A drone of 25 kg lands on two skids, aluminium tubes of 35 mm outside diameter that lie level. One of these parts goes on each tube end: four a craft, 240 a year.

It closes the tube, keeps the metal off the ground and softens the touchdown. At 0.4 m/s each end must take in 0.5 J besides its 61 N share of the weight, and pass on no more than about 300 N. The last 198 mm of each tube is free of other parts.

Expect wet grass, concrete, sun and frost. It must not work loose or turn on the tube.

Stopping half a joule at 300 N takes several millimetres of travel, more than a thin rubber sleeve can give. So the cap carries a hollow sole beneath it: a tube of rubber 13 mm across with a 7 mm bore, 80 mm long. I estimate 50 N/mm, still to be tested. It then squashes by about 5.9 mm at 293 N, within the 7 mm of its bore.

EPDM stands sun, water and frost, and compression moulding forms cap and sole in one. The bores of both run along the skid, so the cores draw straight out.

The cap is 105 mm long with a 2.45 mm wall. Its 35.1 mm bore leaves a thin gap for adhesive over 93 mm of tube, up to a ledge that the tube's end meets. The closed end is 6 mm thick and rounded to 12 mm.

The model, in build123d:

```python
"""Skid cap. z runs along the skid, from the cap's open end at z = 0 to its closed end; -x is down."""

from build123d import *

GLUE_PLAY = 0.1
SKID_D = 35
CAP_D, CAP_L, CAP_END, CAP_R, CAP_BORE = 40, 105, 6, 12, SKID_D + GLUE_PLAY
SOLE_D, SOLE_BORE, SOLE_DROP, SOLE_L = 13, 7, 23.5, 80  # hollow cushion under each cap, 50 N/mm
LOW = (Align.CENTER, Align.CENTER, Align.MIN)


def turned(profile, axis=Axis.X):
    """A body of revolution from (position along the axis, diameter) points."""
    with BuildPart() as part:
        with BuildSketch(Plane.XZ):
            Polygon(*[(along, d / 2) if axis == Axis.X else (d / 2, along) for along, d in profile], align=None)
        revolve(axis=axis)
    return part.part


with BuildPart() as cap:
    Cylinder(CAP_D / 2, CAP_L, align=LOW)
    fillet(cap.edges().sort_by(Axis.Z)[-1], CAP_R)
    with BuildSketch(), Locations((-SOLE_DROP, 0)):
        Circle(SOLE_D / 2)
    extrude(amount=SOLE_L)
    with BuildSketch(), Locations((-SOLE_DROP, 0)):
        Circle(SOLE_BORE / 2)
    extrude(amount=SOLE_L, mode=Mode.SUBTRACT)
    add(turned([(0, 0), (0, CAP_BORE), (CAP_L - CAP_R, CAP_BORE), (CAP_L - CAP_R, CAP_BORE - 4), (CAP_L - CAP_END, CAP_BORE - 10), (CAP_L - CAP_END, 0)], Axis.Z), mode=Mode.SUBTRACT)

result = cap.part
```
